Under each track beam of a 27 kg model excavator lies a plate that carries the track rollers. Take x from the track's middle, y forward from the slew axis, and z from the plate's underside. Seven rollers, 22 mm across and 24.6 mm wide over their bushes, have their axes at z = -3.5 and y = -106 to 116 in steps of 37. Each axle sits in two blocks 7 mm wide at x = ±16, each held by M2.5 screws 8.2 mm either side of the axis. Chain guards use M2.5 screws at x = ±4.5, y = -87.5 and 97.5. A front idler, 18 mm wide and 23 mm in radius, has its axis at y = 172.2, z = 10, and moves back by up to 12 mm. A channel 48 mm wide, from y = -122 to 176, is welded on top. One roller may take 155 N. We need 400 a year.

The rollers reach up through the plate, so it needs a window for each, and it also has to hold 32 threads. A laser-cut strip of S235, 50 x 298 x 3 mm, does both. Three millimetres gives an M2.5 screw more than six turns. The load pushes the blocks up against the plate, so the threads don't carry the machine's weight.

The windows are 25 x 22.6 mm. That leaves 0.2 mm beside the bushes and bars of 14.4 mm between windows, on which the guards seat. At the front an open slot 21 mm wide runs back to y = 136, which clears the idler by about 2 mm at the end of its travel. The plate is 1 mm wider than the channel on each side, for the weld. Holes are drilled and tapped after welding, so the rollers line up in the finished beam.

The part in CadQuery (millimetres):

```python
"""Sole plate."""

import cadquery as cq

ROLLER_YS = [-106 + 37 * k for k in range(7)]
BEAM_REAR = -122
BEAM_NOSE = 176
SOLE_W = 50
SOLE_T = 3
ROLLER_WINDOW = (25, 22.6)
IDLER_SLOT_W, IDLER_SLOT_Y = 21, 136
BLOCK_W = 7
BLOCK_SCREW = 8.2
BLOCK_X = ROLLER_WINDOW[0] / 2 + BLOCK_W / 2
GAPS = [(a + b) / 2 for a, b in zip(ROLLER_YS, ROLLER_YS[1:])]
GUARD_YS = (GAPS[0], GAPS[-1])
GUARD_SCREW = 4.5
BLOCK_HOLES = [(x, y + dy) for y in ROLLER_YS for x in (-BLOCK_X, BLOCK_X) for dy in (-BLOCK_SCREW, BLOCK_SCREW)]
GUARD_HOLES = [(x, y) for y in GUARD_YS for x in (-GUARD_SCREW, GUARD_SCREW)]


def idler_slot():
    return (
        cq.Workplane("XY")
        .center(0, BEAM_NOSE)
        .rect(IDLER_SLOT_W, 2 * (BEAM_NOSE - IDLER_SLOT_Y))
        .extrude(SOLE_T)
        .edges("|Z")
        .fillet(3)
    )


roller_windows = (
    cq.Workplane("XY")
    .pushPoints([(0, y) for y in ROLLER_YS])
    .rect(*ROLLER_WINDOW)
    .extrude(SOLE_T)
    .edges("|Z")
    .fillet(1)
)

sole = (
    cq.Workplane("XY")
    .center(0, (BEAM_REAR + BEAM_NOSE) / 2)
    .rect(SOLE_W, BEAM_NOSE - BEAM_REAR)
    .extrude(SOLE_T)
    .cut(idler_slot())
    .cut(roller_windows)
    .faces(">Z")
    .workplane(origin=(0, 0, SOLE_T))
    .pushPoints(BLOCK_HOLES + GUARD_HOLES)
    .hole(2.5)
)

result = sole
```
